Two cranks of a lift are joined by a shaft that also serves as their crank pin. The cranks are 20 mm thick, their inner faces stand 55 mm each side of the middle, and each has an 18 mm bore for this shaft. Just inside each crank a swing arm with a lined 20 mm bore turns on it, from 38.3 to 54.8 mm from the middle. A gear between the arms has a notch that leaves a radius of 11.5 mm about the shaft's axis. When the load stands to one side, one arm pushes with up to 13 kN. The build is 400 robots a year, with one shaft in each.

Between the cranks the arms' bores set 20 mm, and that clears the gear's notch by 1.5 mm. At the ends I turn the shaft down to the cranks' 18 mm. The step makes a shoulder, which holds the cranks 110 mm apart when they are pressed on. The ends are ground 0.03 mm over size for that press fit, and stop 0.5 mm short of the cranks' outer faces.

I start from hardened 42CrMo4 shafting, since the arms run directly on it. A circlip groove inside each arm, ending 38.1 mm from the middle, keeps the arm close to its crank.

That closeness keeps the bending low. The middle of the arm's bore is 8.5 mm from the crank's face, so 13 kN gives at most 110 N m. The weakest section is the 18 mm neck, at 192 MPa.

The part in CadQuery (millimetres):

```python
"""Tie shaft."""

import cadquery as cq

PIN_D = 20
BUSH_FLANGE = 1.5
PLAY = 0.2
RUN = 0.04
LINK_T = 15
LUG_X = (55, 84)
TIE_END_D = 18
CRANK_X = 55
CRANK_T = 20
GROOVE_W = 1.3
ARM_X = LUG_X[0] - PLAY - BUSH_FLANGE - LINK_T


def turned(*profile):
    """A solid about z from points (r, z)."""
    return cq.Workplane("XZ").polyline(profile).close().revolve(360, (0, 0, 0), (0, 1, 0))


def groove(z, d=PIN_D, deep=0.5):
    """A circlip's groove from z upward, to DIN 471."""
    r, floor = (d - RUN) / 2, d / 2 - deep
    return [(r, z), (floor, z), (floor, z + GROOVE_W), (r, z + GROOVE_W)]


def shaft_end(z, d=PIN_D - RUN):
    return [(d / 2, z - 1), (d / 2 - 1, z), (0, z)]


def symmetric(half):
    return [(r, -z) for r, z in half[::-1]] + half


TIE_CLIP = ARM_X - PLAY - GROOVE_W
TIE_PRESS = TIE_END_D + 0.03
TIE = symmetric(
    groove(TIE_CLIP)
    + [((PIN_D - RUN) / 2, CRANK_X), (TIE_PRESS / 2, CRANK_X)]
    + shaft_end(CRANK_X + CRANK_T - 0.5, TIE_PRESS)
)

result = turned(*TIE)
```
